Design the backrest of a small robot chair, 30 a year. Datum: middle of its lower edge; x across, z up.
- The chair is 305 wide. The backrest starts level with the underside of a 12 mm seat panel, stands against that panel's rear edge and rises 305 above the seat.
- Two wooden uprights, 25 wide and 12 thick, run up behind it at x ±137.5 and end 4 below its top.
- The armrests butt against its front at x ±137.5, z 147, and are held from behind through the uprights.
- A doll of 1 kg leans on it, and a hand may push the top edge with 20 N.
- Pupils handle it, indoors.

The armrests hold the panel at z 147, which leaves 170 mm free above. A 20 N push at the top gives 20 × 170 / (305 × 6² / 6) = 1.9 MPa in 6 mm plywood, even without help from the uprights. Thicker board would only add weight high up.

The foot overlaps the seat's edge by its full 12 mm. Three countersunk screws and two 4 mm dowels go in there at half height, z 6. At x ±137.5 there are 3.2 mm clearance holes at z 6 and z 147. Through them the long screws pass from the uprights into seat and armrests, and clamp the backrest between.

Two nails near each top corner pin the panel to the upright; their 1 mm pilots set the places. The top corners are rounded to R10 for hands. It is routed from behind, so that the countersinks come in the same set-up.

The part in build123d (millimetres):

```python
"""Backrest, drawn flat: y is the brief's z plus 341, so the lower edge is at y 341. The front is at z 0, the back at z -6."""

import math
from build123d import *

WIDTH, DEPTH, PLY, THIN_PLY = 305, 254, 12, 6
CLEARANCE, WALL_HEIGHT = 35, 294
DECK = CLEARANCE + PLY
SEAT_UNDER = DECK + WALL_HEIGHT
SEAT_TOP = SEAT_UNDER + PLY
SIDE = WIDTH / 2
REAR_SCREW_X = (-75, 0, 75)
CLEAR_3 = 3.2
SINK_3 = 6.2
NAIL_PILOT = 1
DOWEL_D = 4
BACK_DOWEL_X = 105
BACK_RISE, BACK_CORNER = 305, 10
BACK_TOP = SEAT_TOP + BACK_RISE
NAILS = [(s * (SIDE - inset), BACK_TOP - drop) for s in (-1, 1) for inset, drop in ((14, 15), (21, 18))]
POST = 20
POST_HEIGHT = 143
POST_Y = POST / 2
ARM_WIDTH = 30
ARM_THICK = 10
ARM_FALL = 3
UPRIGHT_X = SIDE - ARM_WIDTH / 2
ARM_RUN = (DEPTH - POST_Y) / math.cos(math.radians(ARM_FALL))
ARM_SCREW_Z = SEAT_TOP + POST_HEIGHT + ARM_THICK / 2 - ARM_RUN * math.sin(math.radians(ARM_FALL))
SEAT_MID = SEAT_UNDER + PLY / 2
UPRIGHT_SCREW_Z = (SEAT_MID, ARM_SCREW_Z)
Z = Vector(0, 0, 1)


def facing(point, outward):
    """The place of a screw head or a hole's mouth."""
    return Plane(point, z_dir=outward).location


SIDES = (-1, 1)
BACKREST_SCREWS = [(x, SEAT_MID) for x in REAR_SCREW_X]
BACKREST_HOLES = [(s * UPRIGHT_X, z) for s in SIDES for z in UPRIGHT_SCREW_Z]
BACK_DOWELS = [(s * BACK_DOWEL_X, SEAT_MID) for s in SIDES]

with BuildPart() as back:
    with BuildSketch() as outline:
        with Locations((0, SEAT_UNDER)):
            Rectangle(WIDTH, BACK_TOP - SEAT_UNDER, align=(Align.CENTER, Align.MIN))
        fillet(outline.vertices().group_by(Axis.Y)[-1], BACK_CORNER)
        with Locations(BACKREST_HOLES):
            Circle(CLEAR_3 / 2, mode=Mode.SUBTRACT)
        with Locations(BACK_DOWELS):
            Circle(DOWEL_D / 2, mode=Mode.SUBTRACT)
        with Locations(NAILS):
            Circle(NAIL_PILOT / 2, mode=Mode.SUBTRACT)
    extrude(amount=-THIN_PLY)
    with Locations([facing((x, z, -THIN_PLY), -Z) for x, z in BACKREST_SCREWS]):
        CounterSinkHole(CLEAR_3 / 2, SINK_3 / 2, THIN_PLY, 90)

result = back.part
```
